Fingers and clothing have to be kept out of the gears at each knuckle of a prosthetic hand by a cover that turns with the digit; 2,500 a year are needed, and it takes knocks but no drive load. Sizes are from the knuckle's 3 mm spindle, 14.6 mm long, whose ends may hold the cover: a worm reaches 15.1 mm back and 2.8 mm down, gears, motor and bracket reach 19 mm up and 12.4 mm across, and a steel plate 15 mm wide, rounded to a crest at 20.9 mm, closes the front at 3 mm. One M1.6 thread is offered on the side, 4.3 mm back and 0.5 mm up, in a boss ending 6.2 mm from the middle; at the four fingers a fixed hood leaves a radius of 22.2 mm round the spindle, and its webs beside the knuckle leave 16.2 mm of width; the thumb has no hood, only a flat guard along one side. Each digit bends by 90°, and with the digit open the fixed block's upper edge runs from 12.9 mm back, 1.5 mm down, to 1.5 mm back, 3.4 mm down.

The cover is a dome, open in front and below, 15 mm wide to meet the plate's edge. Its 1.2 mm wall puts the inside 15.8 mm behind the spindle, 0.7 mm clear of the worm. PA6-GF30 keeps so thin a wall stiff, and at 2,500 a year a small mould pays.

The sides and top narrow by 0.6° toward the rear, so the core draws out through the open front. Large radii on the back let it turn without catching cloth, and keep it within 21.6 mm of the spindle, 0.6 mm clear of the fingers' hood.

Two ears of 3 mm radius reach round the spindle, with 3.1 mm holes, so the spindle itself holds the cover at both sides. One countersunk hole for the M1.6 screw then keeps it from turning. From the ears the lower edge rises to the rear and passes the block by about 0.6 mm when the digit is open. As the digit bends, this gap opens to some 18 mm at the rear, where up to 2.4 mm of the worm stands below the edge. At the fingers the hood covers it. At the thumb the cover alone does not keep fingers and cloth out of the gears, and a finger in the gap is pinched when the thumb opens again; a longer cover would strike the block. The designer of the thumb's cradle is therefore asked for a fixed hood too, over the back and the side without a guard, with the same 22.2 mm of radius inside and its lip 4 mm ahead of the spindle. It has to stop just ahead of the cradle's clutch clamp, whose corner stands 21.7 mm from the spindle. The flat guard reaches only 14.5 mm from the spindle toward the wrist, so the hood also has to close the strip behind it, up to 7.7 mm wide. At full bend the lip laps the cover's rear edge by 4 mm and stands 4.8 mm off its rear wall: too little for a finger, while cloth would have to go in under the lip and turn down over the edge to reach the worm. With 0.6 mm of play and a 1.2 mm wall the hood's side needs 1.8 mm, and the hand's back shell leaves 1.5 mm beside the cover, so the shell's designer is asked to cut its edge there back by about 1 mm. The model below holds only the cover; until hood and cut are made, the thumb's gears stay within reach and the hand must not be used. The cross holes are drilled after moulding, which spares the mould its side slides.

The model, in CadQuery:

```python
"""Knuckle cover."""

import math
import cadquery as cq

HUB_R = 3
SPINDLE_D = 3
PLATE_X = 3
DOME_HALF, DOME_TOP, DOME_X, DOME_CORNER, DOME_ROUND, DOME_WALL = 7.5, 20.9, -17, 13.5, 7, 1.2
DOME_SCREW = (-4.3, 0.5)


def polar(r, angle):
    return r * math.cos(math.radians(angle)), r * math.sin(math.radians(angle))


def dome(wall):
    """The knuckle's outer form, or the room that lies a wall inside it."""
    width, height = 2 * (DOME_HALF - wall), 30
    length = PLATE_X - DOME_X - wall
    draft = length * math.tan(math.radians(0.6))
    return (
        cq.Workplane("YZ", origin=(PLATE_X, 0, 0))
        .center(0, DOME_TOP - wall - height / 2)
        .rect(width, height)
        .workplane(offset=-length)
        .rect(width - 2 * draft, height - 2 * draft)
        .loft()
        .edges(cq.selectors.NearestToPointSelector((DOME_X, 0, DOME_TOP)))
        .fillet(DOME_CORNER - wall)
        .edges()
        .filter(lambda e: abs(e.Center().y) > 1 and e.Center().x < PLATE_X - 0.1 and e.Center().z > -5)
        .fillet(DOME_ROUND - wall)
    )


def dome_limits():
    """The knuckle cover's side view: an ear round the spindle, from which its lower edge rises to the rear."""
    return (
        cq.Workplane("XZ")
        .moveTo(*polar(HUB_R, -100))
        .threePointArc(polar(HUB_R, -50), (HUB_R, 0))
        .lineTo(PLATE_X, 25)
        .lineTo(DOME_X - 1, 25)
        .lineTo(DOME_X - 1, 0.1)
        .close()
        .extrude(10, both=True)
    )


def knuckle_cover_blank():
    return dome(0).cut(dome(DOME_WALL)).intersect(dome_limits())


x, z = DOME_SCREW
spindle_bore = cq.Workplane("XZ").circle((SPINDLE_D + 0.1) / 2).extrude(10, both=True)
screw_bore = cq.Workplane("XZ").center(x, z).circle(1.7 / 2).extrude(10)
countersink = cq.Workplane(
    obj=cq.Solid.makeCone(3.3 / 2, 1.7 / 2, 0.8, cq.Vector(x, -DOME_HALF, z), cq.Vector(0, 1, 0))
)

result = knuckle_cover_blank().cut(spindle_bore).cut(screw_bore).cut(countersink)
```
